Beside a simulator's seat, on either side, this part carries a shifter or handbrake. It is screwed down with two M8 screws, 110 mm apart fore-and-aft, to a bracket whose flat head reaches 83 mm forward and 75 mm rearward of their midpoint, and 14 mm outboard of their line. From the line of those screws, the control's M6 bolts lie 9 mm inboard and 47 mm outboard, and 180 to 300 mm apart lengthwise. The rider's one 22 mm emergency stop button, 40 mm deep below the surface, goes on either side, 44 mm outboard of the line, level with the midpoint. Guests lean on the front outer corner with 500 N. The yearly need is 400, and one version should fit both sides.

A flat sheet of 350 × 120 mm holds all the fixings, but it would be too weak. The corner load acts 92 mm beyond the bracket's head and makes 46 N m. In 3.04 mm sheet without a flange that is 249 MPa, above the yield of S235.

So the outer edge is folded down 45 mm. The same moment then gives about 26 MPa. The last 30 mm at each end stay flat, but only 15 N m is left there, which makes 97 MPa. Across the shelf the lip is no help: the corner lies 59 mm outboard of the bracket's head, and those 29 N m bend flat sheet. Over the head's 158 mm that is 121 MPa on average. It is more at the head's front corner, where the sheet may yield a little before the load spreads. Cheap S235 is ductile enough for that, and will do. The lip also covers the stop button's 40 mm body from the outside. Its ends taper, and the corners of the top are rounded by 12 mm.

Four slots, 70 × 6.6 mm, take the control's bolts over the whole range asked. The stop button's hole lies between them, only 3 mm inside the outer row, so a control's base would cover it. Both places are given, so one shelf can't take both at once: the control goes on one side, and the button is fitted to the shelf on the other side, whose slots stay empty. With a shifter on one side and a handbrake on the other, the button would have no place. A simulator mustn't run like that; if one is to have both, the lead engineer must first choose another place for the button. All holes are symmetrical fore-and-aft, so the same piece, turned round, serves the other side.

The part in CadQuery (millimetres):

```python
"""Shelf. For a shifter or handbrake; its lip is on the outer edge.

The origin is the middle of the 350 x 120 outline, on the sheet's underside: x runs fore-and-aft, y outboard, z up. The two M8 screws lie at y = -19.
SHELF_AT, BUTTON_Y and PEDESTAL_Y count from the simulator's middle."""

import cadquery as cq

SHEET = 3.04
RADIUS = 3.2
BEND = SHEET + RADIUS
GAP = 0.2  # play all round the stop button in its hole
CLEAR = {6: 6.6, 8: 9}
SHELF, SHELF_AT, SHELF_LIP, SHELF_BOLTS = (350, 120), (-217, 370, 829), 45, 110
BUTTON_D, BUTTON_Y = 22, 395  # the rider's stop button fits either shelf, and goes on the one without a control
PEDESTAL_Y = 325
PEDESTAL_FLANGE = 38

SHELF_HOLE_Y = PEDESTAL_Y + PEDESTAL_FLANGE - 12

(length, width), lip = SHELF, SHELF[0] / 2 - 30

top = (
    cq.Workplane("XY")
    .center(0, -BEND / 2)
    .rect(length, width - BEND)
    .extrude(SHEET)
    .edges("|Z")
    .fillet(12)
    .faces(">Z")
    .workplane(origin=(0, SHELF_HOLE_Y - SHELF_AT[1], 0))
    .rarray(SHELF_BOLTS, 1, 2, 1)
    .hole(CLEAR[8])
    .faces(">Z")
    .workplane(origin=(0, BUTTON_Y - SHELF_AT[1], 0))
    .hole(BUTTON_D + 2 * GAP)
    .faces(">Z")
    .workplane(origin=(0, 0, 0))
    .rarray(length - 110, 56, 2, 2)
    .slot2D(70, CLEAR[6])
    .cutThruAll()
)

bend = (
    cq.Workplane("XY", origin=(0, width / 2 - BEND, -RADIUS))
    .moveTo(0, RADIUS + SHEET / 2)
    .rect(2 * lip, SHEET)
    .revolve(90, (0, 0, 0), (1, 0, 0))
)

flange = (
    cq.Workplane("XZ", origin=(0, width / 2, -RADIUS))
    .polyline([
        (-lip, 0),
        (lip, 0),
        (lip, -12),
        (lip - 32, BEND - SHELF_LIP),
        (32 - lip, BEND - SHELF_LIP),
        (-lip, -12),
    ])
    .close()
    .extrude(SHEET)
)

result = top.union(bend).union(flange)
```
